Once its catch is freed, the lid of a pool robot should rise by itself, far enough for fingers to get under it. Two sprung plungers do this. Heights are above the chassis plate.

The plunger must:
- touch the shut lid's underside at 34.1 mm and push it up 16 mm, then stop and stay captive;
- slide in a fixed sleeve that reaches from 18.5 to 31 mm, with a bore of 10.4 mm at the top and 10.6 at the bottom;
- take a compression spring 6.5 mm across, which stands on the plate round a 4 mm peg and pushes with 4.7 N when shut and 2.6 N at the top;
- slide on the lid, which tilts nearly 4 degrees meanwhile;
- work splashed with chlorinated water, ungreased;
- be made 40,000 times a year.

The spring is long and thin and would buckle if it stood free, so the plunger is a hollow cap over it. The bore is 6.8 mm at its closed end and opens to 7.4 at the mouth, which also lets the moulding core out. Acetal slides in the sleeve without grease.

The length is 33.1 mm. With the lid shut, that leaves 1 mm under the plunger, so the lid never presses it hard onto the plate. The outside tapers from 10.2 to 9.6 mm and stays free in the sleeve.

A flange at the foot, 13.4 mm across and 1.5 thick, is the stop. It starts 16 mm below the sleeve's end and can't pass it, so the plunger stays captive. At the top of the stroke the whole length of the sleeve still guides it.

The closed end is 2 mm thick, with its edge rounded to 2 mm, so the tilting lid slides over it.

The part in CadQuery (millimetres):

```python
"""Lid lifter. A hollow plunger over its spring; z = 0 is the underside of its flange."""

import math
import cadquery as cq

LEAST_DRAFT = 0.53
LID_WALL = 2.2
SOLAR_TOP = 158.8
SOLAR_T = 2.5
LIFTER_D = 10
LIFTER_LOW = 121
LIFTER_SPRING = 6.5


def tan(angle):
    return math.tan(math.radians(angle))


def relief(depth):
    """The least draft over a depth: the bore and the outside taper by it, so that core and mould come free."""
    return depth * tan(LEAST_DRAFT)


LIFTER_FLANGE = 1.5
SOLAR_SEAT = SOLAR_TOP - SOLAR_T
LIFTER_L = SOLAR_SEAT - LID_WALL - LIFTER_LOW

r, bore = LIFTER_D / 2, LIFTER_SPRING / 2 + 0.15
lifter = (
    cq.Workplane("XZ")
    .polyline([
        (bore + relief(LIFTER_L), 0),
        (r + 1.7, 0),
        (r + 1.7, LIFTER_FLANGE),
        (r + 0.1, LIFTER_FLANGE),
        (r + 0.1 - relief(LIFTER_L), LIFTER_L),
        (0, LIFTER_L),
        (0, LIFTER_L - 2),
        (bore, LIFTER_L - 2),
    ])
    .close()
    .revolve(360, (0, 0, 0), (0, 1, 0))
    .faces(">Z")
    .edges("%CIRCLE")
    .fillet(2)
)

result = lifter
```
